- Backs a toothed rubber belt where it runs along a wet wall, and keeps it from wandering sideways.
- Belt: 50 mm wide; its teeth stand 3.4 mm in from the belt's body and ride on the roller.
- The roller turns on a fixed stainless axle, 12.7 mm across, between two plates 61 mm apart.
- The belt's toothed side must run 25 mm from the axle's centre.
- Load: up to 47 N from the wall. In some places the belt turns a right angle on the roller, and pulls on it with up to 640 N if the track jams. Belt speed: 0.2 m/s.
- Water and grit reach it, and nobody will grease it.
- 360 a year.

Acetal runs on a stainless axle in water without grease, so the roller needs no bearings. At 47 N over 12.7 x 60 mm the bore sees only 0.06 MPa, and it turns at about 76 rpm. A jammed track's 640 N gives 0.8 MPa, at a standstill. The bore is 13 mm, which leaves 0.3 mm of play.

The tread is 50 mm across and 52 mm long, so the belt has 1 mm free on each side. The flanges are 4 mm thick and rise 3 mm. They guide the ends of the teeth but stay 0.4 mm under the belt's body, so they don't rub it.

The whole roller is 60 mm long, 1 mm less than the space between the plates, whose faces keep it in place. It is turned from rod, with the tread plunged between the flanges. Its ends and bore are chamfered by 0.5 mm.

CAD program (build123d, mm):

```python
"""Roller."""

from functools import cache
from build123d import *

LEAD = 0.5  # lead-in chamfer
ROLLER_R = 25
ROLLER_FLANGE = 28
ROLLER_LENGTH = 60


def turned(outside, inside=()):
    """A body of revolution from (radius, z) lists that rise in z; a third number is the radius of a convex arc up to that point."""
    inside = list(inside) or [(0, outside[0][1]), (0, outside[-1][1])]
    with BuildSketch(Plane.XZ) as section:
        with BuildLine():
            for a, b in zip(outside, outside[1:]):
                RadiusArc(a[:2], b[:2], -b[2]) if len(b) > 2 else Line(a[:2], b)
            Polyline(*dict.fromkeys([outside[-1][:2], *inside[::-1], outside[0]]))
        make_face()
    revolve(section.sketch, Axis.Z)


def eased(r, z0, z1, c=LEAD):
    """A length of one radius with both edges chamfered; c is negative in a bore."""
    return [(r - c, z0), (r, z0 + abs(c)), (r, z1 - abs(c)), (r - c, z1)]


ROLLER = ([(ROLLER_FLANGE - LEAD, 0), (ROLLER_FLANGE, LEAD), (ROLLER_FLANGE, 4), (ROLLER_R, 4), (ROLLER_R, ROLLER_LENGTH - 4), (ROLLER_FLANGE, ROLLER_LENGTH - 4),
           (ROLLER_FLANGE, ROLLER_LENGTH - LEAD), (ROLLER_FLANGE - LEAD, ROLLER_LENGTH)], eased(6.5, 0, ROLLER_LENGTH, -LEAD))


@cache
def make_roller():
    with BuildPart() as part:
        turned(*ROLLER)
    return part.part


result = make_roller()
```
